- Carries the battery of a walking robot from below, and guides its power lead.
- Datum: middle of the hips; y back, z up, x sideways.
- Hangs on the rear wall of the battery's sleeve: y = 98.3 to 106.3, z = -15.6 to 12. The wall takes 2.2 x 13 screws at x, z = (±6.5, 0.5) and (0, -10.5).
- Battery: 24 wide, rear face y = 98, underside z = -49. The sleeve keeps it upright.
- Load: 50 N down at y = 90 when the battery is pushed home.
- A 3.3 mm lead runs down behind, at x = 0, and must press in and out without its plug being removed.
- The legs swing at both sides, so stay within the battery's width.
- One per robot, 20 robots a year.

The load should not hang on three small screws, so a 3 mm lip reaches over the sleeve's wall and takes the weight. The screws only hold the hook against the wall.

Below the wall the spine steps in to the battery's rear face and runs down to a ledge, 16 mm long and 6 thick. At 50 N with an 8.3 mm lever the ledge sees 50 × 8.3 / 120 = 3.5 MPa. The whole piece is 20 mm wide, inside the battery's 24, so the legs pass it.

One side profile makes the part, so I print it in PLA lying on its side. The layers then run unbroken through lip, spine and ledge, and no supports are needed. At the top a 4 mm eye holds the lead. Its 2.8 mm slit lets the soft 3.3 mm lead be pressed in from the side, and keeps it there.

CAD program (build123d, mm):

```python
"""Battery hook."""

from build123d import *

CLEAR = 2.4
PLAY = 0.3
PACK = (24, 63, 105)
PACK_FRONT = 35
PACK_LOW = -49
HOLDER_END = 8
HOLDER_BAND = (-15.6, 12)
HOLDER_BACK = PACK_FRONT + PACK[1] + PLAY + HOLDER_END
SPINE_W, SPINE_T, LEDGE_L, LEDGE_T, HOOK_LIP = 20, 7, 16, 6, 3
HOOK_SCREWS = [(-6.5, 0.5), (6.5, 0.5), (0, -10.5)]  # x and z
EYE_L, EYE_H, EYE_D, EYE_SLIT = 7, 7.5, 4, 2.8  # the 12 V lead is pressed into it through the slit
EYE_Y = HOLDER_BACK + SPINE_T + PLAY + EYE_D / 2
CUT = Mode.SUBTRACT


def block(xs, ys, zs, mode=Mode.ADD):
    """A box between two values on each axis."""
    with Locations(tuple(sum(v) / 2 for v in (xs, ys, zs))):
        Box(*(abs(b - a) for a, b in (xs, ys, zs)), mode=mode)


def rods(axis, places, d, span, mode=Mode.ADD):
    """Round bosses or holes along an axis; places are in the other two coordinates, in the order x, y, z."""
    k = "xyz".index(axis)
    turn = ((0, 90, 0), (90, 0, 0), (0, 0, 0))[k]
    with Locations(*[(*p[:k], sum(span) / 2, *p[k:]) for p in places]):
        Cylinder(d / 2, abs(span[1] - span[0]), rotation=turn, mode=mode)


def about(middle, size):
    return (middle - size / 2, middle + size / 2)


# It hangs by its lip on the sleeve's back wall and reaches under the pack
(low, high), back = HOLDER_BAND, HOLDER_BACK - HOLDER_END
outer, under, lip = HOLDER_BACK + SPINE_T, PACK_LOW - LEDGE_T, back + 1.5
with BuildPart() as part:
    with BuildSketch(Plane.YZ) as side:
        Polygon((lip, high), (HOLDER_BACK, high), (HOLDER_BACK, low - PLAY), (back, low - PLAY), (back, PACK_LOW), (back - LEDGE_L, PACK_LOW), (back - LEDGE_L, under), (HOLDER_BACK, under),
                (outer, low - SPINE_T), (outer, high - EYE_H), (outer + EYE_L, high - EYE_H), (outer + EYE_L, high), (outer, high), (outer - HOOK_LIP, high + HOOK_LIP), (lip, high + HOOK_LIP), align=None)
        fillet(side.vertices().group_by(Axis.X)[-1], 2)
        fillet(side.vertices().group_by(Axis.Y)[0], 3)
    extrude(amount=SPINE_W / 2, both=True)
    rods("z", [(0, EYE_Y)], EYE_D, (high - EYE_H, high), CUT)
    block((-SPINE_W, 0), about(EYE_Y, EYE_SLIT), (high - EYE_H, high), CUT)
    rods("y", HOOK_SCREWS, CLEAR, (HOLDER_BACK, outer), CUT)

result = part.part
```
